- Shields the outer side of a grab shell where the side frame runs into the lip: the corner that enters the sand first.
- Datum: lower front corner of the side frame, shell open.
- Side frame: 16 mm structural steel, flat outside. Its lower edge rises at 8° from the datum and runs about 660 mm to the heel.
- In front: a 40 mm high strip along the lip. Its upright back face lies at the datum and passes across this part's end.
- The frame's lower edge meets the other shell when shut, so nothing may hang below it.
- Wear: wet sand, silt and some stones, all year. It must be replaceable by a welder.
- Quantity: 160 a year.

Sand scours this corner from below and from the side, so the strip is 12.7 mm wear steel of 450 HB, laid flat on the softer frame and welded round. A worn one is cut off and a new one put on without touching the frame.

It is a parallelogram. The long edges follow the frame's 8° slope, so its lower edge lies flush and doesn't keep the shells apart. A plain bead along that edge would, so the welder first grinds a 6 mm bevel on it, on the side towards the frame, fills it and grinds the weld flush. The ends are upright, and the front one butts squarely against the lip's strip. Its height of 40 mm matches that strip, so the two form one band round the corner.

The strip runs 432 mm back from the lip, about two thirds of the way to the heel. It has no holes: screws would need heads or threads in the path of the sand. Turned over, the same piece fits the other side.

The part in FreeCAD (millimetres):

```python
"""Corner strip."""

from math import cos, radians, sin

import FreeCAD as App
import Part
from FreeCAD import Vector

T13 = 12.7
EDGE_BREAK = 0.3  # cut edges are dressed with a hand grinder or scraper before painting


def polar(radius, angle):
    return radius * cos(radians(angle)), radius * sin(radians(angle))


SHELL_SWING = 82
EDGE_RISE = 90 - SHELL_SWING  # the side edges stand upright when shut
STRIP_H, CORNER_STRIP_L = 40, 432


def break_edges(plate):
    edges = [e for e in plate.Edges if abs(abs(e.CenterOfMass.z) - T13 / 2) < 1e-4]
    return plate.makeChamfer(EDGE_BREAK, edges)


end = polar(CORNER_STRIP_L, 180 - EDGE_RISE)
corners = [(0, 0), (0, STRIP_H), (end[0], end[1] + STRIP_H), end, (0, 0)]
outline = Part.makePolygon([Vector(x, y, -T13 / 2) for x, y in corners])
part = Part.Face(outline).extrude(Vector(0, 0, T13))

result = break_edges(part)
Part.show(result)
```
